- Fixes each end of a conveyor deck's side cover to the deck's end frame; 400 a year.
- y from the deck's middle, z from its underside.
- The cover is 5052 sheet, 2 thick, and the rib is welded inside it. The cover's inner face runs along z 2, turns up with R16, then leans out 4° from y 262 at the bottom.
- The end frame is a flat plate with 4.5 holes, screwed from its far side, at (258, 110), (253, 45) and (135, 13).
- A guard's ears pass above at z 124, and its body ends 6 from the frame.
- A motor of 42 diameter passes at (145, 65), adjustable 4 each way in y. Its mount's lower nut, 11 across, stands 4 out of the frame on the rib's side, at (145, 32).
- Load: a sideways push of up to 200 N on the cover.

The rib is welded to 5052, so it is 5052 as well: flat, 4 thick, laser-cut, coated with the cover. Four millimetres gives an M4 thread nearly six turns, so no nuts are needed inside a closed cover, and it leaves 2 to the guard's body.

The shape is an L that follows the cover's corner. The upright leg reaches z 121, 3 below the guard's ears. The foot runs in to y 123 and is only 21 high, which keeps it 21 under the motor and 3.5 under the mount's nut, so it can't grow much higher. The outer corner has the cover's own R16, so the weld has no gap to bridge, and the inner corner is rounded R10 where the leg bends in a knock.

Two screws hold the leg and one the foot. Spread that far apart, they stop the cover from twisting on its end. Being flat, the same piece fits all four places either way round.

The part in build123d (millimetres):

```python
"""Fascia rib."""

import math
from build123d import *

DECK_H = 230
DECK_HALF_W = 280
DECK_LEAN = 4
DECK_R = 18
FASCIA_T = 2
DRUM_Y = 218
RIB_T, RIB_SCREWS = 4, ((258, 110), (253, 45), (135, 13))
GUARD_EAR = (124, 151)
GUARD_ROOM = 3
DOWN = (Align.CENTER, Align.CENTER, Align.MAX)


def tan(degrees):
    return math.tan(math.radians(degrees))


def drill(places, d, depth):
    """Holes that run from each place against its z."""
    with Locations(*places):
        Cylinder(d / 2, depth, align=DOWN, mode=Mode.SUBTRACT)


def deck_y(z, inset=0):
    return DECK_HALF_W - (DECK_H - z) * tan(DECK_LEAN) - inset * math.hypot(1, tan(DECK_LEAN))


def across(x, points):
    """Places on a face square to x, looking outward."""
    return [Plane((x, y, z), x_dir=(0, 1, 0), z_dir=(math.copysign(1, x), 0, 0)).location for y, z in points]


top, foot, toe = GUARD_EAR[0] - GUARD_ROOM, 23, RIB_SCREWS[-1][0] - 12
with BuildPart() as rib:
    with BuildSketch(Plane.YZ) as outline:
        heel = (deck_y(FASCIA_T, FASCIA_T), FASCIA_T)
        Polygon((toe, FASCIA_T), heel, (deck_y(top, FASCIA_T), top), (DRUM_Y + 32, top), (DRUM_Y + 14, foot), (toe, foot), align=None)
        fillet(outline.vertices().sort_by_distance((*heel, 0))[0], DECK_R - FASCIA_T)
        fillet(outline.vertices().sort_by_distance((DRUM_Y + 14, foot, 0))[0], 10)
    extrude(amount=RIB_T)
    drill(across(RIB_T, RIB_SCREWS), 4, RIB_T)

result = rib.part
```
